When a breaker pole opens a fault of up to 10 kA, the arc must leave the moving contact and spread across a stack of splitter plates, and its current must stop flowing through the heater. The part wanted takes over that end of the arc. Measure forward and down from the lower rear edge of the bimetal strip's foot, to which it connects. A heater ribbon, 4.1 mm wide, joins it from about 6 mm forward, 2.2 mm down; the heater's windings reach 0.85 mm below the strip. The open moving contact ends 24.7 mm forward and 3.8 mm down. Twelve plates stand 23 to 39 mm down, the rearmost 0.75 mm forward, with 1 mm between plates. From 39.1 mm down, the case has a slot from 1.05 mm behind the datum to 0.25 mm ahead. Side linings leave 10.2 mm across. Production needs 400,000 a year.

One strip of nickel-plated steel DC01, 0.8 mm thick and 10 mm wide, does the whole job. Steel welds readily to the bimetal and melts at about 1,500 °C, against 1,085 °C for copper, which matters under an arc root. It is stamped, with inside bends of 0.8 mm.

The rear end lies under the strip's foot. The runner then steps down 2.2 mm, because a straight one would hit the heater's windings, and offers a flat for the heater's ribbon.

It goes on to a rounded nose, 1.3 mm from the end of the open contact, so the arc has only a short jump to make. From there it folds back and slopes down at 33° to the rear. The arc lengthens as its root runs down this slope toward the plates.

The last leg stands 0.85 mm behind the rearmost plate and so forms one more gap. Its end reaches 2.9 mm into the slot, which holds it. The fault current returns to the foot through 8 mm² of steel, past the heater.

CAD program (CadQuery, mm):

```python
"""Arc runner.

X runs forward, Y up and Z across, from the middle of the runner's width.
The lower rear edge of the bimetal strip's foot, the brief's datum, lies at X 3.6, Y 20.
"""

import cadquery as cq

STRIP_W = 10
BIMETAL_T = 0.8
BIMETAL_Y = 20.4
BIMETAL_FOOT = 3.6
BIMETAL_ROOT = 7
RUNNER_T = 0.8
RUNNER_Y, RUNNER_TOP = BIMETAL_Y - (BIMETAL_T + RUNNER_T) / 2, 17.4
RUNNER_PATH = [(BIMETAL_FOOT, RUNNER_Y), (BIMETAL_ROOT + 0.4, RUNNER_Y), (9, RUNNER_TOP), (29.4, RUNNER_TOP), (3.1, 0), (3.1, -22)]
path = [cq.Vector(x, y, 0) for x, y in RUNNER_PATH]
thickness = RUNNER_T
width = STRIP_W

# Mitred outline of the strip, half the thickness to each side of the path
directions = [(b - a).normalized() for a, b in zip(path, path[1:])]
normals = [cq.Vector(-d.y, d.x, 0) for d in directions]
miters = [
    (n1 + n2) * (thickness / 2 / (1 + n1.dot(n2)))
    for n1, n2 in zip(normals[:1] + normals, normals + normals[-1:])
]
left = [p + m for p, m in zip(path, miters)]
right = [p - m for p, m in zip(path, miters)]

result = (
    cq.Workplane("XY")
    .polyline(left + right[::-1])
    .close()
    .extrude(width / 2, both=True)
)

# Concentric bends: inside radius = thickness, outside radius = 2 * thickness
for i in range(1, len(path) - 1):
    turns_left = directions[i - 1].cross(directions[i]).z > 0
    inner, outer = (left[i], right[i]) if turns_left else (right[i], left[i])
    for corner, radius in ((inner, thickness), (outer, 2 * thickness)):
        result = (
            result.edges("|Z")
            .edges(cq.selectors.NearestToPointSelector(corner.toTuple()))
            .fillet(radius)
        )
```
